Hidden in a robot's upper arm, this part joins a fixed shoulder to a forearm that holds a tray. A guest's 100 N lean puts about 45 N m on it, in the plane of the arm. From the shoulder's centre (mm), the elbow lies 15 ahead and 128 below. The shoulder is a 30 mm stub with a 9.9 spigot and six M5 threads on a 20 circle, one straight down. The forearm has four M6 threads 13 from the elbow's centre, above, below, ahead and behind, must be set ±3° to level the tray, and takes an M4 screw through its centre. Covers need 3.5 mm screws 21 ahead of and behind the shoulder, and M4 threads 6 ahead, 49 below and 9 ahead, 75 below. They leave 80 front to back at the shoulder and 50 above the elbow. Sixty a year.

All the load lies in one plane, so a flat plate on edge is the natural beam: 6 mm 5052-H32, laser cut, then drilled and tapped. It has no bend and no handed feature, so the same piece turned over serves both arms.

The strap is 30 mm wide. At its tapped holes, 45 N m gives 45,000/898 = 50 MPa, under a third of the sheet's yield of about 160. The head widens to a 28 mm radius, which leaves 5 mm of metal outside the cover screws, and the foot to 22 mm.

A 10 mm hole centres the plate on the stub, and six 5.5 mm holes clamp it there. At the elbow the four holes are curved slots, 6.6 mm wide, that let the forearm turn ±3° before the bolts are tightened. Clamping friction then holds the setting. The sleeve screws have M4 threads in the plate, so no loose nuts are needed inside the cover.

The part in CadQuery (millimetres):

```python
"""Upper arm core, placed as in the robot: y points back and z up, and the shoulder's centre lies at y 10, z 345. The middle of the plate's thickness is x = 0."""

import math
import cadquery as cq

SEAM_Y = 10
SHOULDER_Y, SHOULDER_Z, ELBOW_Y, ELBOW_Z = SEAM_Y, 345, -5, 217
CLEAR = {3: 3.4, 4: 4.5, 5: 5.5, 6: 6.6}  # clearance holes
STUB_PCD = 20
STUB_SCREWS = 6
STUB_PILOT = 10
CORE_T = 6
CORE_HEAD_R = 28
CORE_FOOT_R = 22
CAP_SCREWS = [(SHOULDER_Y + s * 21, SHOULDER_Z) for s in (1, -1)]
SLEEVE_SCREWS = [(1, 270), (4, 296)]
ELBOW_BOLT_R, LEVELLING = 13, 3


def polar(r, degrees, centre=(0, 0)):
    return centre[0] + r * math.cos(math.radians(degrees)), centre[1] + r * math.sin(math.radians(degrees))


def circle(diameter, count=4, start=45, centre=(0, 0)):
    """Points on a bolt circle."""
    return [polar(diameter / 2, start + 360 * k / count, centre) for k in range(count)]


def stub_screws():
    return circle(STUB_PCD, STUB_SCREWS, start=-90, centre=(SHOULDER_Y, SHOULDER_Z))


shoulder, elbow = (SHOULDER_Y, SHOULDER_Z), (ELBOW_Y, ELBOW_Z)
middle = ((SHOULDER_Y + ELBOW_Y) / 2, (SHOULDER_Z + ELBOW_Z) / 2)
rise, run = SHOULDER_Z - ELBOW_Z, SHOULDER_Y - ELBOW_Y

core = (
    cq.Workplane("YZ")
    .pushPoints([middle])
    .slot2D(math.hypot(run, rise) + 30, 30, math.degrees(math.atan2(rise, run)))
    .extrude(CORE_T / 2, both=True)
    .moveTo(*shoulder)
    .circle(CORE_HEAD_R)
    .extrude(CORE_T / 2, both=True)
    .moveTo(*elbow)
    .circle(CORE_FOOT_R)
    .extrude(CORE_T / 2, both=True)
    .moveTo(*shoulder)
    .circle(STUB_PILOT / 2)
    .cutThruAll()
)

slot_r = CLEAR[6] / 2
inner, outer = ELBOW_BOLT_R - slot_r, ELBOW_BOLT_R + slot_r
for start in (90, 180, 270, 360):  # slots to level the tray
    a, b = start - LEVELLING, start + LEVELLING
    core = (
        core.moveTo(*polar(outer, a, elbow))
        .threePointArc(polar(outer, start, elbow), polar(outer, b, elbow))
        .threePointArc(polar(slot_r, b + 90, polar(ELBOW_BOLT_R, b, elbow)), polar(inner, b, elbow))
        .threePointArc(polar(inner, start, elbow), polar(inner, a, elbow))
        .threePointArc(polar(slot_r, a - 90, polar(ELBOW_BOLT_R, a, elbow)), polar(outer, a, elbow))
        .close()
        .cutThruAll()
    )

core = (
    core.pushPoints(stub_screws())
    .circle(CLEAR[5] / 2)
    .cutThruAll()
    .pushPoints([elbow])
    .circle(CLEAR[4] / 2)
    .cutThruAll()
    .pushPoints(CAP_SCREWS)
    .circle(1.9)
    .cutThruAll()
    .pushPoints(SLEEVE_SCREWS)
    .circle(2)
    .cutThruAll()
)

result = core
```
